Design the carrier for the front bearing of a hollow motor shaft, between a strain-wave gear and its motor. The shaft runs at 2500 rpm, and the gear pushes it up to 300 N either way.

From the gear's end face, z = 0, toward the motor:
- The housing bore is 136 mm, with a shoulder at z = 6 that is open inside 100 mm.
- Twelve M6 screws pass through on a 123 mm circle, from 15°, and clamp gear and carrier to that shoulder.
- The bearing is 40 × 52 × 7 mm, from z = 5 to 12. It goes in from the gear side.
- A 69 mm cover with a 55.96 mm pilot clamps it. The cover's rim lies from z = 0.1 to 2.3, and its four M2.5 screws, on a 62 mm circle from 45°, reach z = 6.1.
- The winding begins at z = 8, 68.6 mm in bore. A 43 mm rotor nose begins at z = 12, the rotor itself at z = 16.

Gear and bearing must share one axis. Quantity: 2,000 a year.

Running true decides this part. I turn it from 6061 bar, with the 136 mm pilot and the bearing seat cut in one chucking. The pilot has only 0.005 mm of play on the radius.

The rim is 6 mm thick and lies clamped between gear and shoulder, so the twelve gear screws hold it and it needs none of its own. A hub 60 mm across reaches back inside the winding and leaves a 4 mm wall round the bearing.

The bearing stops on a 1 mm lip that reaches 1.6 mm inward, clear of the rotor's nose. The seat is 0.3 mm shorter than the bearing, so that the cover presses on the ring and not on the flange, and thrust is taken both ways. The recess for the cover's rim is 2.6 mm deep, which leaves 0.3 mm of air under the rim as well. The bearing's width may be 0.12 mm under 7 mm, and the cover then goes in that much further. In a recess of 2.4 mm, with 0.1 mm of air, the rim would land first and leave the ring 0.02 mm loose; here it stays 0.18 mm clear.

Behind the cover's screws a raised ring adds 1 mm. It gives 4.4 mm of thread, and still ends 1 mm short of the winding.

The part in build123d (millimetres):

```python
"""Large front flange. The gear's end face, z = 0 in the brief, lies at z = 55 here."""

import math
from dataclasses import dataclass
from build123d import *

GAP = 1  # between the two links at a turning seam
CLOSE = 0.005
SEAM_FIT = 0.05  # off the radius of a seam's spigot, which the screws' cones centre
DRAW = 0.1  # a seam screw's thread lies this much nearer the collar's end than its countersink, so it draws the spigot home
PRESS = 0.01
LEAD = 0.5  # lead-in chamfer
BOARD = 1.6
SEAL_WIDTH = 4
SEAL_RIB = 1
PILOT = 2
LIP, LIP_HEIGHT = 1, 1.6  # of the front flange, behind its bearing's outer ring
COVER, COVER_GAP, COVER_SCREW = 2.2, 0.1, (2.5, 6, 4)  # the cover that clamps that ring: its rim, the air on the gear's side of this; thread, length, count
COVER_ROOM = 0.3  # the air under that rim: a bearing may be 0.12 narrow, and the cover must still land on its ring
SINK = 1.5  # depth of the pilots that centre the brake on the rear flange and the encoder reader on the brake
RING = 4
READER = 11
READER_WALL = 1.5
READ_GAP = 0.5
TUBE_STOP = 1.5
HEAT_PLATE, HEAT_GAP = 3.04, 3  # under the large and medium boards
PITCH = {2: 0.4, 2.5: 0.45, 3: 0.5, 4: 0.7, 5: 0.8, 6: 1, 8: 1.25}
CLEAR = {2: 2.4, 2.5: 2.9, 3: 3.4, 4: 4.5, 5: 5.5, 6: 6.6, 8: 9}
CONE_HEAD, CONE_EDGE = {2.5: 4.7, 3: 5.6, 4: 7.5, 5: 9.2}, 0.2  # DIN 965


@dataclass(frozen=True)
class Seam:
    """A collar with a socket, the spigot that goes into it, and the band over their countersunk radial screws."""

    name: str
    r: float
    band: float
    seat: float  # radius under the band
    bore: float  # socket radius
    depth: float
    floor: float  # thickness of the socket's floor
    ring: float  # inner radius of the spigot
    screw: tuple  # thread, length, count
    dowel: tuple  # diameter, length
    cord: float  # of the O-ring that the spigot's chamfer presses into the socket's corner

    crush = property(lambda s: 1.4 * s.cord - SEAM_FIT)
    seal_bore = property(lambda s: s.bore - s.cord)
    screw_z = property(lambda s: DRAW - s.band / 2)
    head_r = property(lambda s: s.seat - 0.05)
    countersink = property(lambda s: CONE_HEAD[s.screw[0]] + 2 * (s.seat - s.head_r + CONE_EDGE) + DRAW)
    dowel_r = property(lambda s: (s.bore + s.ring) / 2 - 0.3)
    dowel_in = property(lambda s: s.dowel[1] - s.floor + 1)
    angles = property(lambda s: [(k + 0.5) * 360 / s.screw[2] for k in range(s.screw[2])])


LARGE_SEAM = Seam("Large", 75.5, 11, 74.8, 65, 12, 6, 55, (5, 20, 16), (5, 12), 1.5)


@dataclass(frozen=True)
class Tee:
    """The outside of a T housing. z runs from its output end to its crown, x out through its neck."""

    mouth: Seam
    collar: Seam  # at the end of the neck
    neck_z: float
    neck_x: float
    top: float
    belly: float  # largest radius of the barrel
    crown: float  # radius at the crown's edge
    rise: float  # of the crown above its edge
    blend: tuple  # where the neck runs out on the barrel, along z
    plate: float  # half width of the rounded square in the crown
    dish: float  # its depth
    wall: float


@dataclass(frozen=True)
class Joint(Tee):
    """One size of joint. Sizes in pairs and triples are named in the comments of the large one."""

    name: str
    slant: float
    cut: float  # height of the slanted rim on the axis
    cap_wall: float
    size: int
    rating: tuple
    cord: float
    groove: tuple
    gear_r: float
    gear_end: float
    cross: tuple
    cup: tuple
    spline: float
    wave: tuple
    gear_screw: tuple
    cup_screw: tuple
    output_screw: tuple
    wave_screw: tuple
    tube: tuple
    flange: tuple
    web: float
    shaft: tuple
    seal_r: float
    front: tuple
    rear: tuple
    tail: tuple
    stator: tuple
    sleeve_r: float
    post_r: float
    rear_screw: tuple
    lead: tuple
    brake: tuple
    brake_screw: tuple
    reader: tuple
    ring_rooms: tuple
    spacers: tuple
    board: tuple
    cooled: bool
    cap_screw_r: float
    plugs: tuple
    plug_x: float
    overhang: float = 0  # of the magnets past the rotor's hub, round the rear bearing's seat

    # Stations along z, from the output end inward.
    output_end = property(lambda j: -GAP - j.mouth.depth)
    output_face = property(lambda j: -j.cross[2])
    cup_start = property(lambda j: j.output_face + j.cross[1])
    seal_end = property(lambda j: 0.5 + j.cross[3])
    cup_end = property(lambda j: j.gear_end - 0.8)
    wave_start = property(lambda j: j.cup_end - j.wave[1])
    shaft_start = property(lambda j: j.wave_start + j.wave[2])
    shoulder = property(lambda j: j.gear_end + j.flange[0])
    web_end = property(lambda j: j.shoulder + j.web)
    front_start = property(lambda j: j.gear_end + SEAL_WIDTH + SEAL_RIB)
    front_end = property(lambda j: j.front_start + j.front[3])
    hub_end = property(lambda j: j.front_end + LIP)
    cover_start = property(lambda j: j.gear_end + COVER_GAP)
    cover_pilot = property(lambda j: j.seal_r + 2)
    cover_screw_r = property(lambda j: j.cover_pilot + 3)
    cover_r = property(lambda j: j.cover_screw_r + 3.5)
    stack_start = property(lambda j: max(j.hub_end + 0.5, j.shoulder + j.stator[3] + 2))
    stack_end = property(lambda j: j.stack_start + j.stator[2])
    winding_end = property(lambda j: j.stack_end + j.stator[4])
    sleeve_end = property(lambda j: j.winding_end + 1 + PILOT)
    sleeve_bore = property(lambda j: j.stator[0] - 1.5)
    pilot_bore = property(lambda j: min(j.sleeve_bore, j.post_r - 2.5))  # the rear flange's pilot lies inside the standoffs' threads
    rear_hub = property(lambda j: j.rear[2] + 3)
    rear_start = property(lambda j: j.stack_end - j.overhang + 2)
    rear_end = property(lambda j: j.rear_start + j.rear[3])
    flange_end = property(lambda j: j.sleeve_end + j.flange[1])
    brake_start = property(lambda j: j.flange_end - SINK)
    brake_end = property(lambda j: j.brake_start + j.brake[1])
    ring_starts = property(lambda j: [j.brake_end + READER - READER_WALL - k * (RING + READ_GAP) for k in (2, 1)])
    shaft_end = property(lambda j: j.ring_starts[0] + RING)
    tail_start = property(lambda j: j.ring_starts[1] + RING + 1.3)
    tube_start = property(lambda j: j.output_end + TUBE_STOP)
    tube_end = property(lambda j: j.tail_start + j.tail[3])
    heat_z = property(lambda j: j.flange_end + j.spacers[0])
    board_z = property(lambda j: j.heat_z + j.cooled * (HEAT_PLATE + HEAT_GAP))
    bracket_z = property(lambda j: j.board_z + BOARD + j.spacers[1])
    gear_head_z = property(lambda j: j.shoulder + round(1.8 * j.gear_screw[0]) - j.gear_screw[1])
    brake_head_z = property(lambda j: j.sleeve_end - 1 + j.brake_screw[1])
    shaft_bore = property(lambda j: j.tube[0] + 0.5)
    tail_r = property(lambda j: j.rear[1] - 0.2)
    rotor_seat = property(lambda j: j.front[1] - 0.5)
    groove_z = property(lambda j: j.gear_head_z + 5)
    tube_bore = property(lambda j: j.tube[0] - j.tube[1])
    drop_r = property(lambda j: j.board[1] + 2.5)  # where leads pass the board's edge
    neck_drop = property(lambda j: j.drop_r + 1)  # and the harness
    neck_tie_r = property(lambda j: max(j.neck_drop, j.flange[2] + 3))  # where it passes the rear flange
    phase_r = property(lambda j: j.drop_r + 2.5)


LARGE = Joint(
    LARGE_SEAM, LARGE_SEAM, neck_z=83.5, neck_x=103, top=190.5, belly=79, crown=69, rise=4, blend=(1.5, 173), plate=46.5, dish=4, wall=5,
    name="Large", slant=26, cut=141.5,
    cap_wall=2.5,
    size=32, rating=(281, 433, 150),  # gear size; rated and peak N m, degrees a second
    cord=2.5, groove=(66, 3.2),  # the still O-ring round the output bearing; radius and width of its groove
    gear_r=68, gear_end=55,
    cross=(48, 15, 2, 4),  # crossed roller bearing: radius and width of its inner ring, how far that stands out, width of its lip seal
    cup=(41, 30, 9, 17),  # flexspline, 41 long: radius; radius, thickness and bore of its boss
    spline=16,  # width of the circular spline
    wave=(31, 12, 6),  # wave generator: cam radius, width, thickness of its web
    gear_screw=(6, 55, 12, 61.5), cup_screw=(8, 20, 10, 23.5), output_screw=(6, 16, 12, 37), wave_screw=(4, 10, 4, 24),  # thread, length, count, radius
    tube=(10, 1),  # cable tube: radius, wall
    flange=(6, 6, 58),  # thickness of front and rear flange, radius of the rear one
    web=13,
    shaft=(11.5, 28, 21, 1.5),  # radii of the wave generator's bore, flange and seal seat; depth of the flats
    seal_r=26,
    front=("6808", 20, 26, 7), rear=("6807", 17.5, 23.5, 7), tail=("6704", 10, 13.5, 4),  # ball bearings: type, radii, width
    stator=(50, 32, 30, 8, 8),  # outer and inner radius, stack, end windings in front and behind
    sleeve_r=57.5, post_r=53.7, rear_screw=(4, 14, 53.7),  # thread, length, radius
    lead=(41, 10, 2.6),  # motor leads: radius, their hole, wire
    brake=(44, 22, 32), brake_screw=(4, 25, 38),  # radius, length, radius of the disc; thread, length, radius
    reader=(31, 28), ring_rooms=(25, 19),  # encoder: outer radius, radius of its screws; radii of its rooms for the motor's ring and the output's
    spacers=(34, 15), cooled=True,  # under and over the board; it has a heat plate
    board=(62, 58, 28.5),  # radius, its flat; length of its slot, which a harness plug passes
    cap_screw_r=34, plugs=("Trunk", "Trunk", "Heavy motor"),  # at the tube, at the neck, for the motor
    plug_x=18,  # from the axis to the back of the plug at the tube
)
UP = (0, 0, 1)


def polar(r, angle, z=0):
    return Vector(r * math.cos(math.radians(angle)), r * math.sin(math.radians(angle)), z)


def circle_of(count, first=0):
    return [first + k * 360 / count for k in range(count)]


def chamfered(points):
    """A profile of (r, z) corners; a third number chamfers that corner."""
    corners = []
    for before, point, after in zip(points[-1:] + points[:-1], points, points[1:] + points[:1]):
        if len(point) == 2:
            corners.append(point)
        else:
            for other in (before, after):
                share = point[2] / math.dist(point[:2], other[:2])
                corners.append((point[0] + (other[0] - point[0]) * share, point[1] + (other[1] - point[1]) * share))
    return corners


def turn(points, mode=Mode.ADD, at=Location()):
    """Revolves a profile of (r, z) corners about the z axis of `at`."""
    with BuildSketch(Plane(at * Plane.XZ.location), mode=Mode.PRIVATE) as profile:
        with BuildLine():
            Polyline(*chamfered(points), close=True)
        make_face()
    return revolve(profile.sketch, Plane(at).location.z_axis, mode=mode)


def hole(at, along, d, depth, **words):
    return {"at": Vector(at), "along": Vector(along), "d": d, "depth": depth, **words}


def tapped(at, along, thread, depth, through=False, pitch=None):
    """A tapped hole: depth is that of the thread."""
    pitch = pitch or PITCH[thread]
    return hole(at, along, round(thread - pitch, 2), depth + pitch * (4 if through else 2), tap=thread, tap_depth=depth + 2 * pitch * through)


def drill(holes):
    """Cuts holes: threads plain at their major diameter, blind ones with the drill's point."""
    tools = []
    for h in holes:
        plane, r = Plane(h["at"], z_dir=h["along"]), h.get("ream", h["d"]) / 2
        point = 0 if h.get("angle") == 180 else 0.6 * r
        steps = [(h["tap"] / 2, 0), (h["tap"] / 2, h["tap_depth"]), (r, h["tap_depth"])] if "tap" in h else [(r, 0)]
        if "countersink" in h:
            steps = [(h["countersink"] / 2, 0), (r, h["countersink"] / 2 - r)]
        outline = Wire.make_polygon([(x, 0, z) for x, z in [(0, 0), *steps, (r, h["depth"]), (0, h["depth"] + point)]])
        tools.append(Solid.revolve(Face(outline), 360, Axis.Z).moved(plane.location))
    for flat in (False, True):
        if some := [tool for tool, h in zip(tools, holes) if (h.get("angle") == 180) == flat]:
            add(some, mode=Mode.SUBTRACT)


def gear_angles(j):
    return circle_of(j.gear_screw[2], 180 / j.gear_screw[2])


def boss_end(j):
    """The ring that takes the cover's screws stops short of the winding."""
    return j.stack_start - j.stator[3] - 1


def front_flange_profile(j):
    """The bearing goes in from the gear's side, up to the lip; it stands proud of its seat, so that the cover bears on it alone."""
    hub, boss, seat = j.front[2] + min(4, j.stator[1] + 1 - j.front[2] + 0.8), j.cover_r + 2, j.front[2] - PRESS / 2
    lip, recess, floor, step = j.front[2] - LIP_HEIGHT, j.cover_r + 0.2, j.cover_start + COVER + COVER_ROOM, j.front_start + 0.3
    return [(recess, j.gear_end, 0.3), (j.gear_r - CLOSE, j.gear_end, 0.3), (j.gear_r - CLOSE, j.shoulder, 0.8), (boss, j.shoulder), (boss, boss_end(j), 0.3), (hub, boss_end(j)), (hub, j.hub_end, 0.3),
            (lip, j.hub_end), (lip, j.front_end), (seat, j.front_end), (seat, step, LEAD), (j.cover_pilot, step), (j.cover_pilot, floor, 0.3), (recess, floor)]


COVER_SCREWS = circle_of(COVER_SCREW[2], 45)


def front_flange_holes(j):
    floor = j.cover_start + COVER + COVER_ROOM
    holes = [hole(polar(j.gear_screw[3], a, j.gear_end), UP, CLEAR[j.gear_screw[0]], j.flange[0] + 1) for a in gear_angles(j)]
    return holes + [tapped(polar(j.cover_screw_r, a, floor), UP, COVER_SCREW[0], boss_end(j) - floor, through=True) for a in COVER_SCREWS]


j = LARGE

with BuildPart() as flange:
    turn(front_flange_profile(j))
    drill(front_flange_holes(j))

result = flange.part
```
